This plate closes the motor room of a crawler's sealed drive pod and carries the bearings of two wheel axles. A gear cover closes its other side.

Datum: midway between the axles, x forward, y up, z outward from the housing's rim.

- Front axle (53.5, 0): bearing 36 mm outside, z −2 to 6. It must run within 0.02 mm of the reducer. The housing has a 41 mm bore on the reducer's axis, open toward the plate.
- Rear axle (−53.5, 0): bearing 21 mm outside, z 1 to 6.
- Gear pins, 6 mm: (±25.8, 17.9) and (0, 21.2).
- Housing dowel, 4 mm: (−27, −10.5). Cover dowel, 4 mm: (66, 26.5).
- M4 case screws pass at (−17, 39), (−7, −1.5), (75, 17), (27, −10.5), (−82, −4).
- Apart from a lug on the housing and a pad on the cover, both share one outline, about 172 × 74 mm.
- Skidding wheels pull each axle endways with 200 N.
- Rain and water outside; both joints stay tight.
- 150 a year.

The hard requirement is 0.02 mm between bearing and reducer. Two dowels could not promise that, so a spigot of 40.99 mm enters the housing's 41 mm bore. It is cut about the bore that was machined together with the bearing's seat.

The spigot also solves the depth. The plate is 6 mm thick and the front bearing 8 mm wide, so its seat sinks 2 mm into the spigot.

With the spigot as centre, the housing dowel only has to stop rotation. Its hole is a slot that points at the spigot, so an error in their distance binds nothing.

The rear seat keeps a 1 mm ledge against an inward push: 200 N over π × 21 × 1 mm is 3 MPa. Against an outward pull, retaining compound holds the bearing.

Each face has a groove 0.95 mm deep for 1.2 mm O-ring cord, which is squeezed by 21% while metal meets metal.

The plate is milled from 6061-T6 and anodised. It is not tumbled, to keep the seal faces flat.

The part in CadQuery (millimetres):

```python
"""Left bearing plate. x and y are the brief's, but the housing's rim lies at z = -80 and outward is -z."""

import math
import cadquery as cq

CLEAR = {2.5: 2.9, 3: 3.4, 4: 4.5, 5: 5.5}
BEARINGS = {"684": (4, 5.6, 9, 4), "685": (5, 6.9, 11, 5), "6801": (12, 14.9, 21, 5), "6901": (12, 15.8, 24, 6), "CRBH208": (20, 26, 36, 8)}  # bore, inner ring, outside, width
PRESS = 0.03
PILOT = 0.01
LEAD_IN = 0.3
WHEELBASE = 107
FRONT, REAR = (WHEELBASE / 2, 0), (-WHEELBASE / 2, 0)
W_PLATE = 80
W_COVER = 86
CROWN_R = 178
LOBE_R = 27.5
POD_BACK = [(78, 28.8, 16), (0, 58.7, CROWN_R), (-78, 28.8, 22), (-88.5, 9, 15), (-88.5, -7.6, 4), (-56.4, -32.7, LOBE_R), (0, -2.7, 34), (56.4, -32.7, LOBE_R)]
POD_OUTLINE = POD_BACK + [(83, -11.9, 4), (76.5, -1, 7.5), (84, 10, 4), (84, 16.5, 8)]
LONG_SCREWS, TAIL_SCREW, NOSE_SCREWS = [(-17, 39), (-7, -1.5)], (-82, -4), [(75, 17), (27, -10.5)]
PILOT_D, PILOT_BORE, W_PILOT, PILOT_EDGE = 41, 31, 74.5, 0.5  # the bearing plate's spigot, H6/g5
CLOCK_DOWEL, COVER_DOWEL, DOWEL_SLOT = (-27, -10.5), (66, 26.5), 5.5
DOWEL_TIGHT = 3.98
DOWEL_SLIP = 4.03
GROOVE_W = 1.6
GROOVE_DEPTH = 0.95
GROOVE_INSET = 1.8
W_OUTPUT_BEARING = 78
MODULE = 1
AXLE_TEETH = 40
IDLER_TEETH = 26
IDLER_X = 25.8
IDLER_Y = math.sqrt((MODULE * (AXLE_TEETH + IDLER_TEETH) / 2) ** 2 - (FRONT[0] - IDLER_X) ** 2)
IDLERS = [(IDLER_X, IDLER_Y), (0, IDLER_Y + math.sqrt((MODULE * IDLER_TEETH) ** 2 - IDLER_X**2)), (-IDLER_X, IDLER_Y)]


def each_corner(corners):
    """Each corner (a, b, radius) of a closed outline with the directions into and out of it."""
    points = [cq.Vector(a, b) for a, b, _ in corners]
    for k, (p, c) in enumerate(zip(points, corners)):
        yield p, c[2], (p - points[k - 1]).normalized(), (points[(k + 1) % len(points)] - p).normalized()


def inset(corners, by):
    """An anticlockwise outline, moved inward."""
    out = []
    for p, r, come, go in each_corner(corners):
        q = p + cq.Vector(0, 0, 1).cross(come + go) * (by / (1 + come.dot(go)))
        out.append((q.x, q.y, r - by if come.cross(go).z > 0 else r + by))
    return out


def outline(corners, z):
    """A closed wire at height z: a polygon whose corners are rounded each to its own radius."""
    arcs = []
    for p, r, come, go in each_corner(corners):
        half = come.getAngle(go) / 2
        back = r * math.tan(half)
        middle = p + (go - come).normalized() * (r / math.cos(half) - r)
        arcs.append((p - come * back, middle, p + go * back))
    last = arcs[-1][2]
    wire = cq.Workplane("XY", origin=(0, 0, z)).moveTo(last.x, last.y)
    for start, middle, end in arcs:
        if (start - last).Length > 1e-6:
            wire = wire.lineTo(start.x, start.y)
        wire = wire.threePointArc((middle.x, middle.y), (end.x, end.y))
        last = end
    return wire.close()


def cord_groove(path, z):
    """The ring to cut for a seal cord, from z upward."""
    outer = outline(inset(path, -GROOVE_W / 2), z).extrude(GROOVE_DEPTH)
    inner = outline(inset(path, GROOVE_W / 2), z).extrude(GROOVE_DEPTH)
    return outer.cut(inner)


SEAL_PATH = inset(POD_OUTLINE, GROOVE_INSET)


def bearing_plate():
    # The spigot enters the housing before the teeth meet, and centres the flexspline in the circular spline within 0.02
    spigot = (
        cq.Workplane("XY", origin=(*FRONT, W_PILOT))
        .circle((PILOT_D - PILOT) / 2)
        .extrude(W_PLATE - W_PILOT)
        .faces("<Z")
        .edges()
        .chamfer(PILOT_EDGE)
    )
    plate = (
        outline(POD_OUTLINE, W_PLATE)
        .extrude(W_COVER - W_PLATE)
        .cut(cord_groove(SEAL_PATH, W_PLATE))
        .cut(cord_groove(SEAL_PATH, W_COVER - GROOVE_DEPTH))
        .union(spigot)
    )

    output_d = BEARINGS["CRBH208"][2]
    axle_d = BEARINGS["6801"][2]
    # The clocking dowel's slot points at the pilot, so that an error in their distance binds nothing
    slot_angle = math.degrees(math.atan2(FRONT[1] - CLOCK_DOWEL[1], FRONT[0] - CLOCK_DOWEL[0]))

    # Fitted bores have a lead-in at the mouth
    return (
        plate.copyWorkplane(cq.Workplane("XY", origin=(0, 0, W_COVER)))
        .pushPoints([FRONT])
        .hole(PILOT_BORE)
        .pushPoints([FRONT])
        .cskHole(output_d, output_d + 2 * LEAD_IN, 90, depth=W_COVER - W_OUTPUT_BEARING)
        .pushPoints([REAR])
        .hole(18.5)
        .pushPoints([REAR])
        .cskHole(axle_d, axle_d + 2 * LEAD_IN, 90, depth=W_COVER - (W_PLATE + 1))
        .pushPoints(IDLERS)
        .cskHole(6 - PRESS, 6 - PRESS + 2 * LEAD_IN, 90)
        .pushPoints([COVER_DOWEL])
        .cskHole(DOWEL_TIGHT, DOWEL_TIGHT + 2 * LEAD_IN, 90)
        .pushPoints([CLOCK_DOWEL])
        .slot2D(DOWEL_SLOT, DOWEL_SLIP, slot_angle)
        .cutBlind(W_PLATE - W_COVER)
        .pushPoints(LONG_SCREWS + NOSE_SCREWS + [TAIL_SCREW])
        .hole(CLEAR[4])
    )


result = bearing_plate().mirror("XY")
```
